- Mounts a small electric motor on the side of a helicopter's plastic tail housing. The motor drives the tail propeller directly.
- Datum: the motor's axis, on the housing's flat pad. The pad is 84 mm along the boom and 36 mm high.
- Housing: four M3 threaded inserts at ±35 mm along and ±10 mm up.
- Motor: flat base, 44 mm across, with four M3 threads, 6 mm deep, on a 25 mm circle at 45°. They can be reached only from the housing's side.
- Load: 22 N of thrust, which presses the motor towards the housing, and 1.2 N m of torque.
- Outdoors; vibration up to 108 Hz.
- 60 a year.

The motor's screws come from behind, and the plate must still lie flat on the pad. So the motor is screwed to the plate first, and the screw heads sink into 6.5 mm counterbores, 2.5 mm deep. A button head is 1.65 mm high and stays below the surface.

The plate is 6 mm of 6061. Under each head 3.5 mm are left, and an M3 × 8 screw enters the motor by 4.5 mm of the 6 available.

Four more screws, outside the motor's base, hold the plate to the inserts. They can be undone with the motor in place, so the drive comes off as one unit. Torque loads them lightly: 1.2 N m on a radius of 36 mm is 33 N, shared by four.

At 82 × 34 mm the plate stays 1 mm inside the pad's edge. It is milled from one side, with 7 mm corners and a 10 mm hole in the middle.

CAD program (FreeCAD, mm):

```python
"""Tail motor plate."""

import math
import FreeCAD as App
import Part
from FreeCAD import Vector

UP = Vector(0, 0, 1)
CLEAR = {3: 3.4, 4: 4.5, 5: 5.5, 6: 6.6, 8: 8.5}
TAIL_PLATE_T = 6
TAIL_PCD = 25
TAIL_PLATE_HOLES = [(x, y) for x in (-35, 35) for y in (-10, 10)]


def polar(radius, angle):
    return radius * math.cos(math.radians(angle)), radius * math.sin(math.radians(angle))


def bolt_circle(d, count, start=0):
    return [polar(d / 2, start + 360 * k / count) for k in range(count)]


def drilled(shape, at, way, d, depth):
    return shape.cut(Part.makeCylinder(d / 2, depth, Vector(*at), way))


part = Part.makeBox(82, 34, TAIL_PLATE_T, Vector(-41, -17, 0))
part = part.makeFillet(7, [e for e in part.Edges if e.BoundBox.ZLength > TAIL_PLATE_T / 2])
part = drilled(part, (0, 0, 0), UP, 10, TAIL_PLATE_T)
for x, y in TAIL_PLATE_HOLES + bolt_circle(TAIL_PCD, 4, 45):
    part = drilled(part, (x, y, 0), UP, CLEAR[3], TAIL_PLATE_T)
for x, y in bolt_circle(TAIL_PCD, 4, 45):
    part = drilled(part, (x, y, 0), UP, 6.5, 2.5)

result = part
Part.show(result)
```
